Needed: the lower half of a liquid cold plate for a 400 W server processor, 2,000 a year. Datum: centre of its underside, which presses on the processor's flat lid, 62 x 70 mm (x, y).

A cover closes it from above. The cover measures 87 x 112 mm and has a chamber of 57 x 80 mm, 4 mm deep, with corners of 3.5 mm. Coolant enters the chamber at x 6, y −31 and leaves at x −8, y 33, through 8 mm ports. The joint around the chamber must stay tight for good at 3.5 bar.

Six sprung screws with 4.2 mm shanks pass through both halves at x ±24, y ±49.5 and x ±39.5, y 0. Together they press with 440 N.

The coolant is PG25 at 40 °C, 0.6 l/min. The processor may reach 85 °C. Whatever passes the heat into the coolant belongs to this half.

The coolant itself warms by 10 K, so about 35 K is left for everything between it and the chip. Copper takes little of that: through a 3 mm floor, 400 W loses about 1 K. It also brazes to the cover, which gives a joint without a seal that could age.

Heat passes into the coolant through seventy fins, 0.3 mm thick at a pitch of 0.8 mm, 4 mm high and 48 mm long. That is 0.027 m² of surface. With about 3,300 W/m²K in the 0.5 mm gaps and a fin efficiency of 0.8, the loss is 400 / (3,300 x 0.027 x 0.8) = 5.6 K. Fins this fine are skived from the milled block, so they have no joint at the root.

They fill 55.5 of the chamber's 57 mm, so little coolant slips past. They end 3 and 5 mm short of the ports, which lets it spread across all the gaps. At full height they meet the cover's roof and can be brazed to it. The plate matches the cover, 87 x 112 mm, with 4.5 mm holes for the screws.

CAD program (CadQuery, mm):

```python
"""Cold plate base."""

import cadquery as cq

PLATE_W = 87
PLATE_L = 112
BASE_T = 3
PLATE_HOLE = 4.5
FIN, FIN_PITCH, FIN_H, FIN_L, FINS = 0.3, 0.8, 4, 48, 70
PLATE_SCREWS = [
    (-24, -49.5),
    (-24, 49.5),
    (24, -49.5),
    (24, 49.5),
    (-39.5, 0),
    (39.5, 0),
]

base = (
    cq.Workplane("XY")
    .box(PLATE_W, PLATE_L, BASE_T, centered=(True, True, False))
    .faces(">Z")
    .workplane()
    .pushPoints(PLATE_SCREWS)
    .hole(PLATE_HOLE)
)

fins = (
    cq.Workplane("XY", origin=(0, 0, BASE_T))
    .rarray(FIN_PITCH, 1, FINS, 1)
    .rect(FIN, FIN_L)
    .extrude(FIN_H)
)

result = base.union(fins)
```
